Two screw drives on the crawler each start with this gear on the motor's shaft, and one design must serve both. In one drive it meshes with a single idler. In the other it sits between two.

- **Mesh:** the idlers have 25 teeth of module 1.5 and are 14 mm wide. Their centres are 32.25 mm away.
- **Shaft:** 10 mm diameter, with a 3 mm key standing 1.2 mm proud.
- **Along the shaft, from the gear case's wall:** the idler's teeth run from 0.2 to 14.2. The shaft ends at 21 and the cover lies at 22.
- **Support:** where there is one idler, a 17 × 26 × 5 ball bearing sits in the cover from 16.5 to 21.5. Its housing starts at 16.

The motor gives 13 N m at 40 rpm, either way round. The case is closed and greased. Forty gears a year.

A centre distance of 32.25 mm with 25 teeth leaves 18 teeth for this gear. Its teeth are 14 mm wide, like the idler's, and end 1.8 mm short of the bearing's housing.

A single idler loads the teeth with 13 / 0.0135 = 963 N, which pushes the gear sideways. The hub is therefore turned as a 17 mm journal for the cover's bearing, and the total length of 21.6 mm carries it right through. Between two idlers the pushes largely cancel, and the same journal simply runs free.

With all the torque through one mesh, the tooth root sees about 963 / (14 × 1.5 × 0.31) = 150 MPa. That is comfortable for 42CrMo4, which also suits the small journal: only 2.1 mm of wall remains over the keyway.

The blank is turned, the teeth are hobbed from the open end, and the keyway is broached through.

The part in CadQuery (millimetres):

```python
"""Motor gear. Its toothed end lies on z = 0, which is 0.2 from the gear case's wall; z runs toward the cover."""

import math
import cadquery as cq


def cos(degrees):
    return math.cos(math.radians(degrees))


LEAD_IN = 0.5
BEARING_FIT = 0.01
MOTOR_SHAFT = 10
GEAR_MODULE = 1.5
GEAR_W = 14
GEAR_L = 21.6
BACKLASH = 0.12
MOTOR_TEETH = 18
MOTOR_GEAR_BEARING = (17, 26, 5)


def flank(module, teeth, radius):
    """Half the angle of an involute tooth at a radius, in radians."""
    involute = lambda a: math.tan(a) - a
    base = module * teeth / 2 * cos(20)
    return (math.pi * module / 2 - BACKLASH) / (module * teeth) + involute(math.radians(20)) - involute(math.acos(min(base / radius, 1)))


def spur_teeth(teeth, width):
    root, tip = GEAR_MODULE * (teeth / 2 - 1.25), GEAR_MODULE * (teeth / 2 + 1)
    low = max(root + 0.3, GEAR_MODULE * teeth / 2 * cos(20))
    mid = (low + tip) / 2

    def at(r, side, k):
        angle = 2 * math.pi * k / teeth + side * flank(GEAR_MODULE, teeth, r)
        return (r * math.cos(angle), r * math.sin(angle))

    profile = cq.Workplane("XY").moveTo(*at(root, -1, 0))
    for k in range(teeth):
        if k > 0:
            profile = profile.lineTo(*at(root, -1, k))
        profile = (
            profile.lineTo(*at(low, -1, k))
            .threePointArc(at(mid, -1, k), at(tip, -1, k))
            .threePointArc(at(tip, 0, k), at(tip, 1, k))
            .threePointArc(at(mid, 1, k), at(low, 1, k))
            .lineTo(*at(root, 1, k))
        )
    return profile.close().extrude(width)


bore = MOTOR_SHAFT
length = GEAR_L
hub = MOTOR_GEAR_BEARING[0] + BEARING_FIT

keyway = cq.Workplane("XY").box(bore / 2 + 1.4, 3, length, centered=(False, True, False))

result = (
    spur_teeth(MOTOR_TEETH, GEAR_W)
    .union(cq.Workplane("XY", origin=(0, 0, GEAR_W)).circle(hub / 2).extrude(length - GEAR_W))
    .cut(cq.Workplane("XY").circle(bore / 2).extrude(length))
    .faces("<Z")
    .edges(cq.selectors.NearestToPointSelector((0, 0, 0)))
    .chamfer(LEAD_IN)
    .cut(keyway)
)
```
